Inside each upper arm of a robot that holds out a tray, a straight member runs from shoulder to elbow. Measure down it from the shoulder's pivot axis; the elbow is at 280 mm, where a level forearm of the same section meets it at 130 degrees. A steel plate lies against its inner side at the shoulder, and a plate lies on each side at the elbow. Each end is held by an M8 and an M6 bolt and located by two 4 mm pins, all crosswise: M8 at 0 and 255 mm, M6 at 38 and 217 mm, pins 11 mm above the pivot and at 50, 205 and 266 mm. The cover's M4 screws cross at 135 and 185 mm. Someone leaning on the tray can bend one arm with 198 N m at the shoulder and 131 N m at the elbow. The cover's inside is 60 by 62 mm. Output is 40 a year.

A straight member with flat sides for plates is simply a length of square tube. I saw it from 25.4 mm aluminium 6063-T6 with 3 mm walls. Its section modulus is about 1,800 mm³, so 198 N m gives 110 MPa, below the 170 MPa at which the alloy yields. It also leaves 17 mm or more to the cover on every side.

All the holes run crosswise through the two side walls, at mid height, where bending stresses them least. The 19.4 mm bore takes lengths of 19.05 mm square bar under the bolts, so that tightening them does not crush the walls.

At the elbow the end is cut 25 degrees off square, half of the 50 degree turn, so that two spars of one section meet face to face with a small gap. The pins set the arm's angle, so their holes are drilled in a jig at 4 mm, while the bolts get 9 and 6.6 mm clearance. The top stands 18 mm above the pivot, past the upper pin.

The part in build123d (millimetres):

```python
"""Upper spar."""

import math
from build123d import *

CLEAR = {3: 3.4, 4: 4.5, 5: 5.5, 6: 6.6, 8: 9}
SEAM = 0.3
ARM_LEAN = 40
UPPER_L = 280
MITRE = (90 - ARM_LEAN) / 2
SPAR, SPAR_WALL, SPAR_HEAD = 25.4, 3, 18
LOCK_BOLT = 38
ELBOW_BOLTS = (25, 25 + LOCK_BOLT)
LID_SCREWS = (135, 185)
ARM_PIN_D = 4
ARM_PINS = (-11, 50)
ON = (Align.CENTER, Align.CENTER, Align.MIN)


def polar(r, angle):
    return (r * math.cos(math.radians(angle)), r * math.sin(math.radians(angle)))


def rounds(d, z0, z1, points=((0, 0),), plane=Plane.XY, mode=Mode.ADD):
    """Round bosses on the part at hand, from z0 to z1 along the plane's normal."""
    with Locations(*[plane.location * Pos(x, y, min(z0, z1)) for x, y in points]):
        Cylinder(d / 2, abs(z1 - z0), align=ON, mode=mode)


def bores(d, z0, z1, points=((0, 0),), plane=Plane.XY):
    rounds(d, z0, z1, points, plane, Mode.SUBTRACT)


def square_tube(size, wall, z0, z1, r=0):
    with BuildPart() as part:
        with BuildSketch(Plane.XY.offset(z0)):
            if r:
                RectangleRounded(size, size, r)
                RectangleRounded(size - 2 * wall, size - 2 * wall, r - wall, mode=Mode.SUBTRACT)
            else:
                Rectangle(size, size)
                Rectangle(size - 2 * wall, size - 2 * wall, mode=Mode.SUBTRACT)
        extrude(amount=z1 - z0)
    return part.part


UPPER_MITRE = Plane((0, 0, -UPPER_L), x_dir=(1, 0, 0), z_dir=(0, *polar(1, 90 - MITRE)))  # faces the shoulder
SHOULDER_PINS = [(0, -r) for r in ARM_PINS]

with BuildPart() as part:
    add(square_tube(SPAR, SPAR_WALL, -UPPER_L - SPAR, SPAR_HEAD))
    split(bisect_by=UPPER_MITRE.offset(SEAM))
    bores(CLEAR[8], -SPAR, SPAR, [(0, 0), (0, ELBOW_BOLTS[0] - UPPER_L)], Plane.YZ)
    bores(CLEAR[6], -SPAR, SPAR, [(0, -LOCK_BOLT), (0, ELBOW_BOLTS[1] - UPPER_L)], Plane.YZ)
    bores(CLEAR[4], -SPAR, SPAR, [(0, -r) for r in LID_SCREWS], Plane.YZ)
    bores(ARM_PIN_D, -SPAR, SPAR, SHOULDER_PINS + [(0, ELBOW_BOLTS[0] + r - UPPER_L) for r in ARM_PINS], Plane.YZ)

result = part.part
```
